A training glove for weak hands has a cuff that is slit under the wrist. A strap crosses the slit and draws it shut. Please design the strap's free end, which has to grip the outside of the cuff wherever the wearer's girth brings it, and come off again with one hand.

The strap is webbing, 25 mm wide and 1.5 mm thick, and is sewn to the lower edge of your part. The cuff there is soft cloth faced with loop pile. It curves round the forearm with a radius of about 28 mm and is 62 mm long along the forearm. Allow for a steady pull of 10 N round the wrist. It is worn against sleeves, indoors. We need 20,000 a year.

Loop pile on the cuff calls for hook tape, and a flat outline at this volume is die-cut.

The tab is 48 mm along the forearm and 23 mm round it, and fits the 62 mm cuff. Its hooks take up 38 mm of that length. That is wider than the 25 mm strap, so the pull spreads past the strap's edges. The hooked area is about 870 mm², so 10 N loads it with only 0.012 N/mm² in shear.

The 2 mm tape is set in a curl of 28 mm inner radius. A flat piece would try to spring straight and lift its own edges off the pile.

One end is almost a half circle, with corners of 10.5 mm radius, and the other has 4 mm corners, so no sharp corner catches a sleeve. The outline is turned 16° to the axis of the curl.

The hooks on the last 10 mm of the rounded end are pressed flat with heat. This is the lip by which one hand peels the tab off, and it lies clear of the strap's seam. Hooks out to the edge all round would give about 1,050 mm², but leave nothing to take hold of.

The part in CadQuery (millimetres):

```python
"""Cuff tab. The hook-faced end of the cuff strap, which holds anywhere on the loop face of the thumb side.

The curl's axis is Y, along the forearm, and the tab's middle hangs lowest here. As worn, its lower edge, to which the strap is sewn, is the long one on the -X side.
The hooks are on the inside of the curl. On the last 10 mm of the rounded end, at +Y, they are pressed flat with heat, as a lip for the fingers.
"""

import math
import cadquery as cq

TAB_T, TAB_W, TAB_L, TAB_R, TAB_SKEW = 2, 23, 48, 28, -16

outline = (
    cq.Sketch()
    .rect(TAB_W, TAB_L)
    .vertices("<Y")
    .fillet(4)
    .reset()
    .vertices(">Y")
    .fillet(TAB_W / 2 - 1)
    .reset()
    .wires()
    .val()
    .rotate(cq.Vector(0, 0, 0), cq.Vector(0, 0, 1), TAB_SKEW)
)
radius = TAB_R
thickness = TAB_T


def rays(r):
    edges = [[e.positionAt(k / 8) for k in range(9)] for e in outline]
    return cq.Wire.assembleEdges(
        [
            cq.Edge.makeSpline([cq.Vector(r * math.tan(p.x / (radius + thickness / 2)), p.y, -r) for p in points])
            for points in edges
        ]
    )


sheet = (
    cq.Workplane("XZ")
    .workplane(offset=-100)
    .circle(radius + thickness)
    .circle(radius)
    .extrude(200)
    .intersect(cq.Solid.makeLoft([rays(0.7 * radius), rays(radius + thickness + 1)], True))
)

result = sheet
```
